Behind the chest shell of a robot we need a piece that holds the touchscreen and carries the shell. People lift by the overhang under the screen: allow 150 N upward, 210 mm ahead.

Datum: the front face of two cross plates on the mast, on the centre line, at the lower screws.
- M4 screws come through the plates from behind at 76 mm to each side, at heights 0 and 270.
- The shell's flat seat for the screen is centred 170 mm ahead and 244 up, and leans back 20 degrees. The shell is 3 mm thick, with a window 128 wide and 200 along the slope.
- The display's body, 122 × 190 mm, reaches 9 mm behind the seat's outer face. It has M3 threads in its back, 100 × 160 mm apart.
- At height 0 the shell's belly has its inner face about 137 mm ahead.
- Mast profiles fill 45 to 65 mm to each side, for the first 40 mm forward.
- The side shells are screwed to the same plates. Their lugs, 11 mm round, begin 79.5 mm to each side at heights 15 and 285, and also reach 40 mm forward.

One per robot, 20 robots a year.

The lift acts 210 mm ahead of the plates: 150 N × 0.21 m = 31.5 N m. Plain brackets would bend, so each side is a truss. A post runs forward from each screw, and two struts meet at a knee low behind the screen. The struts then mostly pull and push, with 117 N over the 270 mm between the feet. They are 12 × 8 mm and pass outside the mast profiles and, by 0.5 mm, inside the side shells' lugs.

This shape is a natural print, in PA12. A plate nearly 6 mm thick is bonded round the window, with deeper rails down both sides, and a rib is bonded across the belly. Lugs stand in the shell's window and place the frame while the glue sets.

The display drops through a 124 × 192 mm opening onto two 4 mm bars. M3 screws hold it there from behind, through 4 mm holes that allow some shift. Each foot has a 5 mm hole, 8 deep, for a melted-in M4 insert, because the shell comes off for service.

The part in CadQuery (millimetres):

```python
"""Screen frame. Bonded behind the screen's seat and the belly. On each side two posts and two struts make a truss to the cross plates, so that a lift under the screen mostly pulls and pushes.
The robot faces -x and z is up from the floor: the plates' front face lies at x = 20, and the lower screws at z = 545."""

import math
import cadquery as cq

WALL = 3  # all shells
LEAN = math.tan(math.radians(1.6))  # draft of the formed halves
GLUE = 0.15  # room for a bond
TRIM_R = 7  # inside corners that the router leaves
TORSO_ROWS = [(380, 110, 160, 2.45), (450, 113, 166, 2.45), (515, 118, 177, 2.4), (575, 123, 189, 2.35),
              (618, 125, 195, 2.3), (644, 126, 198, 2.3), (657, 127, 199, 2.3), (663, 127, 200, 2.3),
              (680, 128, 200, 2.3), (700, 128, 202, 2.3)]  # the chest up to the screen: height, depth, half width, fullness
WEDGE_ROWS = {618: 0.03, 644: 0.18, 657: 0.56, 663: 1, 680: 1, 700: 1}
WEDGE_HALF = 88
WEDGE_BLEND = [(0, 1), (0.36, 1), (0.66, 1), (0.87, 1), (1.04, 1), (1.07, 0.62), (1.13, 0.31), (1.24, 0.11), (1.39, 0.02), (1.57, 0)]
SCREEN_AT, SCREEN_LEAN = (-150, 0, 789), 20
SCREEN_BAR = 4
MODULE_W, MODULE_H, MODULE_DEEP, MODULE_HOLES = 122, 190, 9, (100, 160)  # 8 inch module, 108 x 172 active
MAST_X = 20
CROSS_ZS = (560, 830)
CROSS_ROW = 15
RIB_Y = 76
STRUT_W = 14
STRUT_T = 8
STRUT_DOWN = 95
CLEAR = {3: 3.4, 4: 4.5, 5: 5.5}
INSERT_HOLE = 5  # for an M4 insert, whose knurls stand 0.3 beyond the hole and melt into the nylon


def leaning(origin, angle):
    """A plane that faces forward and leans back by the angle."""
    return cq.Plane(origin, xDir=(0, -1, 0), normal=(-math.cos(math.radians(angle)), 0, math.sin(math.radians(angle))))


SCREEN = leaning(SCREEN_AT, SCREEN_LEAN)


def blend(points, steps):
    """A smooth run from the first to the last of the points, drawn toward those between."""
    p = [points[0] * 2 - points[1], *points, points[-1] * 2 - points[-2]]
    spots = [(k, i / steps) for k in range(len(points) - 1) for i in range(steps)] + [(len(points) - 2, 1)]
    return [(p[k] * (1 - t) ** 3 + p[k + 1] * (3 * t ** 3 - 6 * t * t + 4) + p[k + 2] * (3 * (t + t * t - t ** 3) + 1) + p[k + 3] * t ** 3) * (1 / 6) for k, t in spots]


def through(points):
    return cq.Edge.makeSpline(list(points), parameters=[k / (len(points) - 1) for k in range(len(points))])


def oval(a, b, n, t):
    """A point of an oval with half axes a and b: n = 2 is an ellipse, 40 nearly a rectangle."""
    return tuple(size * math.copysign(round(abs(v), 12) ** (2 / n), v) for size, v in ((a, math.cos(t)), (b, math.sin(t))))


def depth_at(a, b, n, y):
    return a * (1 - (y / b) ** n) ** (1 / n)


def round_to_side(a, b, n, y, shares):
    """Points of an oval from beyond y to its widest place."""
    start = math.asin((y / b) ** (n / 2))
    return [oval(a, b, n, start + (math.pi / 2 - start) * share) for share in shares]


def drafted(quarter, z):
    """A section of the formed front half from seam to seam."""
    half = quarter[-1][1]
    points = [cq.Vector(-x, y * (1 - LEAN * x / half), z) for x, y in quarter]
    return points[:0:-1] + [cq.Vector(p.x, -p.y, p.z) for p in points]


def torso_section(z, front, half, n):
    rise = WEDGE_ROWS.get(z, 0)
    screen = -SCREEN_AT[0] - (z - SCREEN_AT[2]) * math.tan(math.radians(SCREEN_LEAN))
    chest = []
    for place, share in WEDGE_BLEND:
        y = place * min(WEDGE_HALF, half * 0.47)
        x = depth_at(front, half, n, y)
        chest.append((x + (screen - x) * rise * share, y))
    return drafted(chest + round_to_side(front, half, n, y, (0.21, 0.43, 0.64, 0.82, 0.94, 1)), z)


def net():
    """Points of the skin of the chest, section by section."""
    sections = [torso_section(*row) for row in TORSO_ROWS]
    return list(zip(*(blend(line, 2) for line in zip(*(blend(section, 2) for section in sections)))))


def at_height(curve, z):
    """The point where a rising curve passes z."""
    low, high = 0, 1
    for _ in range(40):
        middle = (low + high) / 2
        if curve.positionAt(middle, mode="parameter").z < z:
            low = middle
        else:
            high = middle
    p = curve.positionAt(low, mode="parameter")
    return cq.Vector(p.x, p.y, z)


def belly(under):
    """The solid body of the chest around the lower screws, so far under its skin."""
    grid, rows = net(), []
    shut = cq.Vector(1, 0, 0)
    for i, section in enumerate(grid):
        rows.append([])
        for k, p in enumerate(section):
            across = section[min(k + 1, len(section) - 1)] - section[max(k - 1, 0)]
            up = grid[i + 1][k] - grid[i - 1][k] if 0 < i < len(grid) - 1 else cq.Vector(0, 0, 1)
            out = across.cross(up).normalized()
            rows[-1].append(p - (out if 0 < k < len(section) - 1 else out - shut * out.dot(shut)) * under)
    curves = [through(column) for column in zip(*rows)]
    wires = []
    for z in (525, 535, 545, 555, 565):
        points = [at_height(curve, z) for curve in curves]
        wires.append(cq.Wire.assembleEdges([through(points), cq.Edge.makeLine(points[-1], points[0])]))
    return cq.Workplane(obj=cq.Solid.makeLoft(wires))


def rounded(width, height, radius):
    return cq.Sketch().rect(width, height).vertices().fillet(radius)


def under_screen(depth):
    """A workplane so far behind the screen's face."""
    return cq.Workplane(SCREEN).workplane(offset=-depth)


feet = [(y, z - CROSS_ROW) for z in CROSS_ZS for y in (-RIB_Y, RIB_Y)]
knee = SCREEN.toWorldCoords((0, -STRUT_DOWN, -WALL - STRUT_W / 2))

# the opening for the screen's module, seen along x
window = (
    cq.Workplane("YZ", origin=(0, 0, SCREEN_AT[2]))
    .placeSketch(rounded(MODULE_W + 6 - 2 * GLUE, (MODULE_H + 10) * math.cos(math.radians(SCREEN_LEAN)) - 2 * GLUE, TRIM_R - GLUE))
    .extrude(-250)
)
lugs = (  # they locate it in the shell's window
    under_screen(0.5).rect(2 * RIB_Y, MODULE_H - 60).extrude(-WALL)
    .union(under_screen(0.5).rect(MODULE_W - 50, MODULE_H + 20).extrude(-WALL))
    .intersect(window)
)

# rib across the belly, with the lower posts
posts = cq.Workplane("YZ", origin=(MAST_X, 0, 0))
room = belly(WALL + GLUE).union(
    cq.Workplane(origin=(-30, 0, feet[0][1])).box(30 + MAST_X, 2 * RIB_Y + 30, 30, centered=(False, True, True))
)
frame = (
    cq.Workplane(origin=(-150, 0, feet[0][1])).box(200, 2 * RIB_Y + 30, 30)
    .cut(belly(WALL).translate((WALL, 0, 0)))
    .union(posts.pushPoints(feet[:2]).circle(STRUT_W / 2).extrude(-200))
    .intersect(room)
)

# upper posts and struts
frame = frame.union(cq.Workplane("YZ", origin=(MAST_X, 0, 0)).pushPoints(feet[2:]).circle(STRUT_W / 2).extrude(-200))
for y, z in feet:
    run, rise = knee.x + STRUT_W / 2, knee.z - z
    strut = (
        cq.Workplane("XZ", origin=(-STRUT_W / 2 + run / 2, y - math.copysign(1, y), z + rise / 2))
        .slot2D(math.hypot(run, rise) + STRUT_W - 2, STRUT_W - 2, math.degrees(math.atan2(rise, run)))
        .extrude(STRUT_T / 2, both=True)
    )
    frame = frame.union(strut)
frame = frame.cut(under_screen(WALL + 3).rect(600, 800).extrude(300))

# seat behind the screen
frame = frame.union(
    under_screen(WALL + GLUE).placeSketch(rounded(2 * RIB_Y, MODULE_H + 34, 8)).extrude(WALL + GLUE - MODULE_DEEP)
)
frame = frame.union(  # rails
    under_screen(WALL + 2).pushPoints([(-RIB_Y, 0), (RIB_Y, 0)]).rect(STRUT_W + 1, 2 * STRUT_DOWN + STRUT_W).extrude(-STRUT_W)
)
frame = frame.union(lugs)
frame = frame.cut(under_screen(0).placeSketch(rounded(MODULE_W + 2, MODULE_H + 2, 1)).extrude(-MODULE_DEEP))
frame = frame.union(
    under_screen(MODULE_DEEP)
    .pushPoints([(0, -MODULE_HOLES[1] / 2), (0, MODULE_HOLES[1] / 2)]).rect(2 * RIB_Y, 14)
    .pushPoints([(x * MODULE_HOLES[0] / 2, y * MODULE_HOLES[1] / 2) for x in (-1, 1) for y in (-1, 1)]).circle(CLEAR[3] / 2 + 0.3)
    .extrude(-SCREEN_BAR)
)
frame = frame.cut(cq.Workplane("YZ", origin=(MAST_X, 0, 0)).pushPoints(feet).circle(INSERT_HOLE / 2).extrude(-8))

result = frame
```
